In a cutter-bar mower the upper knife slides to and fro under a soft aluminium bar and needs a running surface there. Take the row of knife guides as y = 0, with y to the rear and x from the machine's middle. The bar's flat underside runs from x = -370 to 400 and y = -20 to 20; its height is set to suit the surface. The knife is 2 mm thick, and its teeth run from roots at y = -22 to tips at y = -52. It moves ±7.5 mm, 1,080 times a minute. Seven hardened guides, 12 mm across, come down through the surface at x = -294 and every 112 mm from there. The surface must back the knife against lifting at the tooth roots. Grit, sap and water reach it. One is needed per machine, 60 a year.

Rubbing speed peaks at 7.5 mm x 113 rad/s = 0.85 m/s, with grit in between, which would soon score aluminium. A strip of hard spring steel takes the wear instead. It is 2 mm thick and laser-cut from hardened stock, so it needs no heat treatment that could warp it.

It is as long as the bar, 770 mm. It reaches from y = -26 to 20, a width of 46 mm. The front edge stands 6 mm ahead of the bar and covers the first 4 mm of the teeth, so it backs the knife where the cutting force tries to lift it.

The seven holes are 12.3 mm, 0.3 over the guides, so small errors of pitch don't matter. The guides therefore don't hold the strip still, and it is glued to the bar's underside. Loose, it would shift up to 0.3 mm with each stroke and wear the aluminium behind it.

Its edges are broken on both sides after cutting, because a laser burr would score the knife. The corners have a 3 mm radius.

The model, in FreeCAD:

```python
"""Wear strip."""

import FreeCAD as App
import Part
from FreeCAD import Vector

BLADE_T = 2
BACK_W = 40
STRIP_FRONT = -26
BAR_LEFT = -370
BAR_RIGHT = 400
GUIDE_BOLT_X = [-294 + 112 * k for k in range(7)]
KNIFE_GUIDE = (6.2, 12, 10)


def drill(shape, d, centres):
    """Drills holes along Z through the strip."""
    holes = [Part.makeCylinder(d / 2, BLADE_T + 2, Vector(x, y, -1)) for x, y in centres]
    return shape.cut(holes)


hole = KNIFE_GUIDE[1] + 0.3

strip = Part.makeBox(BAR_RIGHT - BAR_LEFT, BACK_W / 2 - STRIP_FRONT, BLADE_T, Vector(BAR_LEFT, STRIP_FRONT, 0))
corners = [e for e in strip.Edges if abs(e.CenterOfMass.z - BLADE_T / 2) < 1e-6]
strip = strip.makeFillet(3, corners)

result = drill(strip, hole, [(x, 0) for x in GUIDE_BOLT_X])
Part.show(result)
```
